The end of a 4 mm wire rope has to be held on a hoist drum, and released again when the rope is changed.

- The drum has a flat, 92 mm from its axis, 34 mm long along the axis and 47 mm across.
- The rope crosses the middle of the flat at right angles to the drum's axis.
- Two M6 threads lie 9 mm either side of the rope, in line with the drum's axis.
- Nothing may stand more than 107 mm from the axis, screw heads included.
- On overload the rope pulls with 1,300 N, but at least three turns always stay on the drum ahead of the clamp.
- The rope must not be cut or nicked.
- 200 a year; fitted through a small hatch.

Three turns at a friction of 0.1 cut the pull to 1,300 x e^-1.9, about 200 N. A plain bar across the rope holds that: 2 kN of squeeze on two faces at the same friction gives 400 N.

I saw it from S235 flat bar, 32 x 20 x 8 mm. The 32 mm fits the flat with a little room at each end. The 8 mm puts the top at 100 mm from the axis, so low screw heads, 3.3 mm high, end at about 103 mm, inside the limit.

A groove 4 mm wide runs across the underside. It is 3.6 mm deep, shallower than the rope, so the screws squeeze the rope by 0.4 mm before the bar meets the flat. That stops anyone crushing it. Two 6.6 mm holes, 18 mm apart, take the M6 screws. Zinc plating keeps rust off the rope.

Left sharp, the groove's edges could nick the squeezed rope's wires where it leaves the bar. So the edges at both ends of the groove are rounded to 1 mm, and the two along the underside to 0.5 mm, which runs on along the bar's long sides. The round ends take a tenth of the groove's 20 mm; if the squeeze falls as much, the bar still holds 360 N.

The part in OpenSCAD (millimetres):

```openscad
// Rope clamp. Z = 0 is the drum's flat, 92 mm from the drum's axis; Z points outward and X runs along that axis.

$fn = 96;
eps = 0.01;

ROPE_D = 4;
CLAMP_L = 32;
CLAMP_W = 20;
CLAMP_T = 8;
CLAMP_SCREWS = 18;
CLEARANCE = 6.6;  // M6
CLAMP_GROOVE = ROPE_D - 0.4;  // shallower than the rope, which it squeezes
GROOVE_END_R = 1;  // sharp edges would nick the rope
GROOVE_EDGE_R = 0.5;

// Upright corner of a foot, rounded at the underside
module post() {
    rotate_extrude()
        polygon([
            [0, 0],
            for (a = [-90 : 5 : 0])
                [GROOVE_END_R - GROOVE_EDGE_R + GROOVE_EDGE_R * cos(a),
                 GROOVE_EDGE_R + GROOVE_EDGE_R * sin(a)],
            [GROOVE_END_R, CLAMP_T],
            [0, CLAMP_T]
        ]);
}

// The bar on the +X side of the groove
// the rounding along the underside runs on round the ends and along the bar's long sides
module foot() {
    intersection() {
        hull()
            for (x = [ROPE_D / 2, CLAMP_L / 2], s = [1, -1])
                translate([x + GROOVE_END_R, s * (CLAMP_W / 2 - GROOVE_END_R), 0])
                    post();
        translate([0, -CLAMP_W / 2 - 1, -1])
            cube([CLAMP_L / 2, CLAMP_W + 2, CLAMP_T + 2]);
    }
}

// The bar above the groove, rounded where the groove's roof meets the long sides
module bridge() {
    rotate([90, 0, 90])
        linear_extrude(CLAMP_L, center = true)
            hull() {
                for (s = [1, -1])
                    translate([s * (CLAMP_W / 2 - GROOVE_END_R), CLAMP_GROOVE + GROOVE_END_R])
                        circle(GROOVE_END_R);
                translate([-CLAMP_W / 2, CLAMP_GROOVE + GROOVE_END_R])
                    square([CLAMP_W, CLAMP_T - CLAMP_GROOVE - GROOVE_END_R]);
            }
}

module rope_clamp() {
    difference() {
        union() {
            for (a = [0, 180])
                rotate([0, 0, a])
                    foot();
            bridge();
        }
        for (s = [1, -1])
            translate([s * CLAMP_SCREWS / 2, 0, -eps])
                cylinder(d = CLEARANCE, h = CLAMP_T + 2 * eps);
    }
}

rope_clamp();
```
